A toothed belt drives the wrist of a machining robot on the outside of its forearm. It needs a guard that also keeps chips and coolant out.

Measure from the wrist axis, x forward and z up, on the forearm's milled face. That face is round in front, at 132 mm radius. Behind, it narrows at 13° a side to a half height of 84 at x = −352.

Ten M5 threads are ready at x −248 (z ±98), −136 (±122), −47 (±122), 47 (±113) and 113 (±47). A 1 mm rubber gasket, squeezed to 0.8, follows the edge.

One pulley with its belt turns within 43 mm of the axis; the other turns within 31 mm of x = −252. Both stand 26 mm off the face, and their centre screws 34 mm. Stay within 50 mm of the face, as the arm works close to parts. Forty a year.

The guard is a shallow dish with a curved, tapering outline. At 40 a year a press tool would not pay, so I sand-cast it in A356, mill the rim flat for the gasket and powder-coat it black.

It is 40 mm deep with a 5 mm roof. On the squeezed gasket the inside stands 35.8 mm off the forearm, nearly 2 mm clear of the pulley screws. The outline matches the forearm's face. Above a 9 mm rim the sides slope inward by about 26 mm, which leaves no square edge to catch on a workpiece.

Ten 20 mm bosses inside carry the screw forces straight to the rim. The screws land on the slope, where a cutter would wander. The pattern therefore forms a level spot, 13 mm across, at each one. A 10 mm counterbore starts there and seats the head 9 mm above the rim face.

CAD program (build123d, mm):

```python
"""Belt cover. x runs forward from the wrist axis, y is the brief's z (up), and z points away from the forearm; z = 0 is the milled rim, which lies on the gasket."""

import math
from collections import namedtuple
from functools import cache
from build123d import *

LIGHT_STOCK = 2.5  # on aluminium castings
LEAD_IN = 1
PITCH = {3: 0.5, 4: 0.7, 5: 0.8, 6: 1, 8: 1.25, 10: 1.5, 12: 1.75, 16: 2, 20: 2.5}
CORE_DRILL = {3: 2.5, 4: 3.3, 5: 4.2, 6: 5, 8: 6.8, 10: 8.5, 12: 10.2, 16: 14, 20: 17.5}
CLEARANCE = {3: 3.4, 4: 4.5, 5: 5.5, 6: 6.6, 8: 9, 10: 11, 12: 13.5, 16: 17.5, 20: 21, 24: 26}
CHEEK_REAR, CHEEK_SLOPE = (-352, 84), 13
NEAR_R = 132
COVER_DEPTH, COVER_RIM, COVER_BEVEL, COVER_WALL, COVER_SEAT = 40, 9, 27, 5, 9
COVER_INSET, COVER_SCREW_X, COVER_SCREW_ANGLES = 10, (-248, -136), (22.5, 67.5, 112.5)
COVER_BOSS, COVER_BORE = 20, 10  # round each screw, inside; its counterbore
COVER_SPOT_D, COVER_SPOT_Z = 13, 13  # a level spot is cast into the bevel, for the counterbore to start on


def up(z, x=0, y=0):
    return Plane((x, y, z), (1, 0, 0), (0, 0, 1))


def down(z, x=0, y=0):
    return Plane((x, y, z), (1, 0, 0), (0, 0, -1))


def polar(r, angle):
    return r * math.cos(math.radians(angle)), r * math.sin(math.radians(angle))


def moved(plane, x=0, y=0, z=0, turn=0):
    return Plane(plane.location * Pos(x, y, z) * Rot(0, 0, turn))


def spots(plane, points):
    return [moved(plane, x, y) for x, y in points]


def outline(plane, points, radius=0):
    with BuildSketch(plane) as sketch:
        area = sum(a[0] * b[1] - b[0] * a[1] for a, b in zip(points, points[1:] + points[:1]))
        Polygon(*(points if area > 0 else points[::-1]), align=None)
        if radius:
            fillet(sketch.vertices(), radius)
    return sketch.sketch


def rectangle(x0, x1, y0, y1):
    return [(x0, y0), (x1, y0), (x1, y1), (x0, y1)]


def prism(plane, points, height, radius=0, taper=0, mode=Mode.ADD):
    return extrude(outline(plane, points, radius), height, dir=plane.z_dir, taper=taper, mode=mode)


def turned(plane, profile, mode=Mode.ADD):
    """A profile of (radius, height) turned about the plane's normal."""
    return revolve(outline(Plane(plane.origin, plane.x_dir, -plane.y_dir), profile), Axis(plane.origin, plane.z_dir), mode=mode)


def rod(plane, d, start, end, taper=0, bore=0, mode=Mode.ADD):
    narrowing = abs(end - start) * math.tan(math.radians(taper))
    return turned(plane, [(bore / 2, start), (d / 2, start), (d / 2 - narrowing, end), (bore / 2, end)], mode)


Hole = namedtuple("Hole", "plane d depth kind sink sink_depth pitch", defaults=("clear", 0, 0, 0))
Flat = namedtuple("Flat", "plane points height")


def cleared(planes, d, depth, sink=0, sink_depth=0):
    return [Hole(p, CLEARANCE[d], depth, "clear", sink, sink_depth) for p in planes]


def pilot_depth(hole):
    return hole.depth + math.ceil(2 * hole.pitch)


def core_drill(hole):
    return CORE_DRILL[hole.d] if hole.pitch == PITCH[hole.d] else hole.d - hole.pitch


def hole_profile(hole):
    r = hole.d / 2
    if hole.kind == "tap":
        core = core_drill(hole) / 2
        return [(r, 0), (r, -hole.depth), (core, -hole.depth), (core, -pilot_depth(hole))]
    if hole.sink_depth:
        return [(hole.sink / 2, 0), (hole.sink / 2, -hole.sink_depth), (r, -hole.sink_depth), (r, -hole.depth)]
    if hole.sink:
        return [(hole.sink / 2, 0), (r, r - hole.sink / 2), (r, -hole.depth)]
    return [(r, 0), (r, -hole.depth)]


@cache
def hole_tool(profile):
    with BuildPart() as tool:
        turned(Plane.XY, [(0, 0.5), (profile[0][0], 0.5), *profile[profile[0][0] == profile[1][0]:], (0, profile[-1][1])])
    return tool.part.solid()


def drill(holes):
    add([hole_tool(tuple(hole_profile(h))).moved(h.plane.location) for h in holes], mode=Mode.SUBTRACT)


def seat_room(seat):
    with BuildPart() as room:
        if isinstance(seat, Flat):
            prism(seat.plane, seat.points, seat.height)
        else:
            r, inner = seat.d / 2, seat.island / 2
            wall = [(r, seat.height - LEAD_IN), (r + LEAD_IN, seat.height)] if seat.fit else [(r, seat.height)]
            turned(seat.plane, [(inner, 0), (r, 0), *wall, (inner, seat.height)])
    return room.part


def machine(seats):
    add([seat_room(s) for s in seats], mode=Mode.SUBTRACT)


def cheek_height(x, r):
    return min(r, CHEEK_REAR[1] + (x - CHEEK_REAR[0]) * math.tan(math.radians(CHEEK_SLOPE)))


def cheek_outline(plane, r, inset=0, tail=CHEEK_REAR[0]):
    """The outline of the forearm's face, drawn in by the inset: round about the wrist axis, narrowing to its tail."""
    knee = CHEEK_REAR[0] + (r - CHEEK_REAR[1]) / math.tan(math.radians(CHEEK_SLOPE))
    x, high, end = tail + inset * 0.6, r - inset, cheek_height(tail + inset * 0.6, r) - inset
    with BuildSketch(plane) as sketch:
        with BuildLine():
            Polyline((0, high), (knee, high), (x, end), (x, -end), (knee, -high), (0, -high))
            ThreePointArc((0, -high), (high, 0), (0, high))
        make_face()
        fillet([v for v in sketch.vertices() if v.X < x + 1], 20 - inset / 3)
    return sketch.sketch


def cover_points(r):
    along = [(x, cheek_height(x, r) - COVER_INSET) for x in COVER_SCREW_X]
    round_end = [polar(r - COVER_INSET, a) for a in COVER_SCREW_ANGLES[:2]]
    behind = [(polar(r - COVER_INSET, COVER_SCREW_ANGLES[2])[0], r - COVER_INSET)]
    return [(x, sign * z) for x, z in along + round_end + behind for sign in (1, -1)]


CHEEK_FLAT = rectangle(-370, 370, -150, 150)
COVER_SEATS = [Flat(down(0), CHEEK_FLAT, LIGHT_STOCK + 1)]


def cover_holes(r):
    return cleared(spots(up(COVER_SPOT_Z), cover_points(r)), 5, COVER_SPOT_Z + 1, COVER_BORE, COVER_SPOT_Z - COVER_SEAT)


@cache
def cover_casting(r):
    with BuildPart() as casting:
        loft([cheek_outline(up(z), r, inset) for z, inset in ((-LIGHT_STOCK, 0), (COVER_RIM, 0.6), (COVER_DEPTH, COVER_BEVEL))], ruled=True)
        with BuildPart(mode=Mode.SUBTRACT):
            loft([cheek_outline(up(z), r, inset) for z, inset in ((-LIGHT_STOCK - 1, COVER_WALL + 1), (COVER_RIM - 2, COVER_WALL + 2), (COVER_DEPTH - COVER_WALL, COVER_BEVEL + 3))], ruled=True)
            for x, y in cover_points(r):
                rod(up(-LIGHT_STOCK - 2, x, y), COVER_BOSS, 0, COVER_DEPTH, -2, mode=Mode.SUBTRACT)
        for spot in spots(up(COVER_SPOT_Z), cover_points(r)):
            rod(spot, COVER_SPOT_D, 0, COVER_DEPTH - COVER_SPOT_Z, -3, mode=Mode.SUBTRACT)
    return casting.part


@cache
def make_cover(r):
    with BuildPart() as cover:
        add(cover_casting(r))
        machine(COVER_SEATS)
        drill(cover_holes(r))
    return cover.part


result = make_cover(NEAR_R)
```
